Eight 18650 cells stand in a ring in a vacuum cleaner's battery, their centres on a radius of 27 mm and 45 degrees apart, and are joined in series by seven of these conductors. Each is spot-welded to the ends of two neighbouring cells, one of which offers only a 6.6 mm cap, and carries 14 A for up to ten minutes. A thin sense wire is soldered to it about 12.5 mm from the pack's axis, away from the welds. The need comes to 1,400,000 a year.

Neighbouring cells are 2 x 27 x sin 22.5° = 20.7 mm apart, so the link is a strip with round ends on those centres. At 8 mm wide it covers the 6.6 mm cap.

Steel strip 0.3 mm thick welds easily, because its resistance puts the heat at the spot, and nickel plating keeps it from rusting and takes solder. Over 20.7 mm it has about 1.2 milliohms, so 14 A costs 0.24 W in each link. Copper would lose less but is hard to spot-weld.

A 4 mm tail runs toward the pack's axis and ends about 11 mm from it, which puts the soldered wire well clear of the welds. Its corners are rounded by 1 mm for the blanking die. The whole outline is stamped in one stroke.

The part in FreeCAD (millimetres):

```python
"""Cell link."""

from math import cos, radians, sin
import FreeCAD as App
import Part
from FreeCAD import Vector

CELLS = 8
CELL_R = 27
LINK_T = 0.3
LINK_W = 8
LINK_TAIL = 14
PAIR_R, PAIR_HALF = CELL_R * cos(radians(180 / CELLS)), CELL_R * sin(radians(180 / CELLS))


def link():
    """Joins two cells; its tail, toward the pack's middle, takes a sense wire."""
    tail = Part.makeBox(LINK_TAIL, 4, LINK_T, Vector(PAIR_R - LINK_TAIL, -2, 0))

    left, right = PAIR_R - LINK_W / 2, PAIR_R + LINK_W / 2
    end = PAIR_HALF + LINK_W / 2
    outline = Part.Wire([
        Part.LineSegment(Vector(right, -PAIR_HALF, 0), Vector(right, PAIR_HALF, 0)).toShape(),
        Part.Arc(
            Vector(right, PAIR_HALF, 0), Vector(PAIR_R, end, 0), Vector(left, PAIR_HALF, 0)
        ).toShape(),
        Part.LineSegment(Vector(left, PAIR_HALF, 0), Vector(left, -PAIR_HALF, 0)).toShape(),
        Part.Arc(
            Vector(left, -PAIR_HALF, 0), Vector(PAIR_R, -end, 0), Vector(right, -PAIR_HALF, 0)
        ).toShape(),
    ])
    body = Part.Face(outline).extrude(Vector(0, 0, LINK_T)).fuse(tail).removeSplitter()

    corners = [
        e for e in body.Edges
        if e.BoundBox.ZLength > LINK_T / 2 and abs(e.CenterOfMass.y) < 3
    ]
    return body.makeFillet(1, corners)


result = link()
Part.show(result)
```
